- Trims the camera window in a robot vacuum's bumper and holds its pane.
- Datum: the robot's vertical axis, at the height of the window's centre.
- The bumper's outside is a cone of 176.7 mm radius at that height, leaning in 2.2 degrees upward. Its wall is 2.2 mm thick.
- The opening is 69.6 mm wide and 44.6 mm high with 7.8 mm corners.
- The pane is flat, 67 × 42 × 1.5 mm. Its front must lie 169.5 mm from the axis, so that the camera behind stays clear when the bumper is pushed in. A notch in the middle of its top edge, 3.4 mm wide and 1.4 mm deep, clears the scar of the frame's gate.
- The clear view should be about 66 × 41 mm at the face and widen outward.
- It takes light knocks from furniture and is seen from close by.
- 100,000 a year.

The pane is flat and the bumper is curved, so one piece has to bridge the two. Moulded ABS follows the cone outside and ends in a plane inside, and it can be glued to the bumper.

The visible rim is 1.6 mm thick. It laps the bumper by about 2 mm above and below the opening and about 4 mm at the sides, which hides the cut edge. Its outer edge leans in by 25 degrees, which helps furniture slide off it.

A collar fills the opening and reaches back to 169.5 mm, 7.2 mm behind the crown of the bumper. The pane is glued against its flat end. The mouth flares 13 degrees toward the outside. It is about 66 × 41 mm at the face and 62 × 37 mm at the pane, which leaves a ledge of more than 2 mm all round for the glue, except at the pane's notch, where 0.9 mm is left. The gate sits on the collar's end, in that notch.

The collar measures 69.2 × 44.2 mm, 0.2 mm less than the opening on each side. At the opening's own 69.6 × 44.6 mm, only the collar's draft would give play: about 0.16 mm in width and 0.09 mm in height, less than two mouldings of this size vary. The smaller collar has about 0.56 mm in width and 0.49 mm in height, and the rim hides the gap.

The model, in build123d:

```python
"""Window frame. z = 0 is the floor, 60 mm below the window's centre; the outside faces -y."""

from build123d import *

WALL = 2
DRAFT = 0.6
SEAM = 0.2
FOOT_R = 178
FOOT_Z = 26.5
SHOULDER_R = 175.5
SHOULDER_Z = 91
WINDOW_W, WINDOW_H, WINDOW_R, WINDOW_Z, GLASS_Y, FRAME = 66, 41, 6, 60, -169.5, 5


def rect(x0, x1, y0, y1, r=0, grow=0):
    w, h = abs(x1 - x0) + 2 * grow, abs(y1 - y0) + 2 * grow
    with BuildSketch() as sketch:
        with Locations(((x0 + x1) / 2, (y0 + y1) / 2)):
            RectangleRounded(w, h, r) if r else Rectangle(w, h)
    return sketch.sketch


def polygon(points, r=0):
    """r rounds every corner; a point (x, y, radius) rounds its own."""
    turning = sum(a[0] * b[1] - b[0] * a[1] for a, b in zip(points, [*points[1:], points[0]]))
    with BuildSketch() as sketch:
        Polygon(*(p[:2] for p in (points if turning > 0 else points[::-1])), align=None)
        if r:
            fillet(sketch.vertices(), r)
        for x, y, radius in (p for p in points if len(p) == 3):
            fillet(sketch.vertices().sort_by_distance((x, y))[0], radius)
    return sketch.sketch


def prisms(sketches, z0, z1, draft=None, on=Plane.XY, r=0):
    """Extrusions from z0 to z1 that narrow by the draft on their way; walls to 3 mm go without. r rounds their far end."""
    height, solids = abs(z1 - z0), []
    taper = (DRAFT if height > 3.01 else 0) if draft is None else draft
    for sketch in sketches if isinstance(sketches, list) else [sketches]:
        for face in sketch.faces():
            solid = extrude(face if face.normal_at().Z > 0 else -face, height, taper=taper, mode=Mode.PRIVATE).solid()
            if r:
                solid = solid.fillet(r, solid.edges().group_by(Axis.Z)[-1])
            solids.append(on.location * Pos(0, 0, z0) * (solid if z1 > z0 else solid.mirror(Plane.XY)))
    return solids


def prism(*sizes, **options):
    return prisms(*sizes, **options)[0]


def pad(*sizes, **options):
    add(prisms(*sizes, **options))


def turned(points, mode=Mode.ADD):
    return revolve(Plane.XZ * polygon(points), Axis.Z, mode=mode)


def flank_r(z):
    return FOOT_R + (SHOULDER_R - FOOT_R) * (z - FOOT_Z) / (SHOULDER_Z - FOOT_Z)


def flank_cone(out, z0=20, z1=SHOULDER_Z):
    return turned([(0, z0), (flank_r(z0) + out, z0), (flank_r(z1) + out, z1), (0, z1)], Mode.PRIVATE).solid()


def window_outline(grow):
    return rect(-WINDOW_W / 2, WINDOW_W / 2, WINDOW_Z - WINDOW_H / 2, WINDOW_Z + WINDOW_H / 2, WINDOW_R + grow, grow)


def window_mouth():
    return prism(window_outline(0.6), FOOT_R + 2, -GLASS_Y - 1, 13, Plane.XZ)


with BuildPart() as frame:
    pad(window_outline(FRAME + 3), FOOT_R - 10, FOOT_R + 3, 25, Plane.XZ)
    add(flank_cone(1.6), mode=Mode.INTERSECT)
    add(flank_cone(0), mode=Mode.SUBTRACT)
    add(prism(window_outline(WALL - 2 * SEAM), FOOT_R + 3, -GLASS_Y, on=Plane.XZ) & flank_cone(1))  # the bumper's opening is larger by SEAM on each side
    add(window_mouth(), mode=Mode.SUBTRACT)

result = frame.part
```
